The cables of a patch panel lie in a rail of clips behind it. This part carries that rail, and an installer fits and removes it by hand, with under 50 N at a time. Sizes in mm: x from the panel's centre, y back from its front, z up from its bottom edge.

- On each side a wall, x 221 to 222.5, has a 6.8 hole at y 12, z 11.35.
- Behind the hole, at y 28 to 29.5, stands a fork, open toward the centre. Its gap runs from z 8.25 to 15.05 and ends at x 218.1.
- The rail's axis is at y 102, z 11.5; it is 445 wide and must not slide or roll.
- The rail brings 30 N, spread along it; sag stays under 5.
- The rack's posts leave 450.
- Dry indoor air. Yearly need: 30,000.

Hand force and sag pull the diameter in opposite directions. A U of 6.5 mm S235 rod, zinc plated, is its own spring. Under 30 N it sags about 2 mm; a 5 mm rod would sag 5.3 mm. Squeezing one arm past its fork takes about 35 N at the tip, and more farther back; an 8 mm rod would need 80 N.

The tips turn outward through the holes and end at x 223.8 once fitted, so the rod is then 447.6 mm wide and clears the posts. The fitted arms toe in by 2 mm toward the tips. Without that, the walls would meet the bend instead of the straight end. A rod bent so that its arms just touch the forks would go in with about 26 N, but it would not press on them, and a small error in the bends would let the rail slide sideways. So each arm is bent to stand 1 mm farther out at the tip, at x 224.8, and is sprung in when fitted. The program draws this free shape, and the 35 N includes the spring: 5.7 mm to pass the fork and 1 mm of spring on each side, at 4.6 N/mm. A small bevel leads each tip past the fork and along the wall.

All four bends lie in one plane, with an inside radius of half the diameter, so a wire former makes them in one setting. The rail can grip both rear bends, which stops it rolling or sliding.

The part in FreeCAD (millimetres):

```python
"""Support rod, drawn free, as it is bent; each arm is sprung in by 1 mm at the tip when fitted."""

import math

import FreeCAD as App
import Part
from FreeCAD import Vector

ROD_D, ROD_R, ROD_Z, ROD_Y, ARM_X = 6.5, 6.5, 11.5, 102, 216.5
SPRUNG = 1  # each arm stands this much farther out at its tip than when fitted, to press on its fork
HEEL_X = 214.5 + SPRUNG
TIP_Y, TIP_X, TIP_BEVEL = 12, 223.8 + SPRUNG, 0.8  # the tips stay inside the 450 between the rack's posts
ROD_PATH = [(-TIP_X, TIP_Y), (-HEEL_X, TIP_Y), (-ARM_X, ROD_Y), (ARM_X, ROD_Y), (HEEL_X, TIP_Y), (TIP_X, TIP_Y)]
RAIL_TOP = 16.5


def rounded_path(points, radius):
    """Open wire through the points, with an arc of the given radius at each corner."""
    edges = []
    last = points[0]
    for before, corner, after in zip(points, points[1:], points[2:]):
        u = (before - corner).normalize()
        v = (after - corner).normalize()
        half = u.getAngle(v) / 2
        setback = radius / math.tan(half)
        start = corner + u * setback
        end = corner + v * setback
        middle = corner + (u + v).normalize() * (radius / math.sin(half) - radius)
        edges.append(Part.LineSegment(last, start).toShape())
        edges.append(Part.Arc(start, middle, end).toShape())
        last = end
    edges.append(Part.LineSegment(last, points[-1]).toShape())
    return Part.Wire(edges)


path = rounded_path([Vector(x, y, ROD_Z) for x, y in ROD_PATH], ROD_R)
profile = Part.Wire([Part.makeCircle(ROD_D / 2, Vector(-TIP_X, TIP_Y, ROD_Z), Vector(1, 0, 0))])
rod = path.makePipeShell([profile], True, False)

# a bevel leads each tip past the fork and along the side wall
bevels = []
for x in (-TIP_X, TIP_X):
    y = TIP_Y - ROD_D / 2
    diamond = Part.makePolygon([
        Vector(x + TIP_BEVEL, y, 0),
        Vector(x, y + TIP_BEVEL, 0),
        Vector(x - TIP_BEVEL, y, 0),
        Vector(x, y - TIP_BEVEL, 0),
        Vector(x + TIP_BEVEL, y, 0),
    ])
    bevels.append(Part.Face(diamond).extrude(Vector(0, 0, RAIL_TOP)))

result = rod.cut(bevels)
Part.show(result)
```
